Every slot of a motor's stator needs insulation between the copper and the steel. That is this part's job.

The slot is 110 mm long. Measured from the motor's axis it runs from radius 41 to 53.25 mm. It is 3.9 mm wide at the inner end and 5.5 mm near the outer end, which is a round of 2.75 mm radius. It opens inward through a 2.4 mm mouth, where the wires come in. A separate wedge of polyester film, pushed in with the wires, shuts the mouth from inside and covers the lips beside it. The wedge is a U too, and its legs lie along the slot's insulated sides from radius 42.2 to 45 mm. Beyond each end of the core, the coil heads begin to spread after 4 mm.

The winding sees 220 V to earth and reaches about 120 °C. It is varnished and baked afterwards. Copper needs all the room it can get.

Quantity: 1.8 million a year.

Insulation here competes with copper for room, so I want a thin sheet that survives wires dragged across it. Polyester film of 0.25 mm does that at 120 °C. The electrical load is light: 311 V peak over 0.25 mm is 1.2 kV/mm.

The liner is a U that follows the slot's sides and round end and stays open towards the mouth. Its legs end at radius 41, behind the slot's lips, which keep it from sliding out. Between the legs 3.4 mm stays free there, wider than the 2.4 mm mouth, so the film does not narrow the way in. The liner leaves the lips bare: there the wedge keeps the copper off the steel, and its legs lap inside the liner's by about 2.8 mm.

The length is 116 mm. The 3 mm beyond each end of the core keep the wire off the sharp edge of the last sheet, and they end before the coils spread at 4 mm.

At 1.8 million a year the blanks are cut and folded by machine from strip. There are no holes or loose pieces.

The part in CadQuery (millimetres):

```python
"""Slot liner."""

from math import cos, radians, sin, tan
import cadquery as cq

CORE_L = 110
STATOR_BORE = 80
SLOTS = 36
TOOTH_W = 3.3
SLOT_IN = STATOR_BORE / 2 + 1
SLOT_OUT = 50.5
LINER_T = 0.25
LINER_OVER = 3
SLOT_ANGLE = radians(180 / SLOTS)


def slot(inset, start):
    """A stator slot along +x, between parallel teeth, drawn in by inset: square at start, round at the other end."""
    r = SLOT_OUT * sin(SLOT_ANGLE) - TOOTH_W / 2 - inset
    side = (SLOT_OUT - r * sin(SLOT_ANGLE), r * cos(SLOT_ANGLE))
    half = side[1] - (side[0] - start) * tan(SLOT_ANGLE)
    return (
        cq.Workplane("XY")
        .moveTo(*side)
        .lineTo(start, half)
        .lineTo(start, -half)
        .lineTo(side[0], -side[1])
        .threePointArc((SLOT_OUT + r, 0), side)
        .close()
    )


length = CORE_L + 2 * LINER_OVER
liner = slot(0, SLOT_IN).extrude(length).cut(slot(LINER_T, SLOT_IN - 1).extrude(length))

result = liner
```
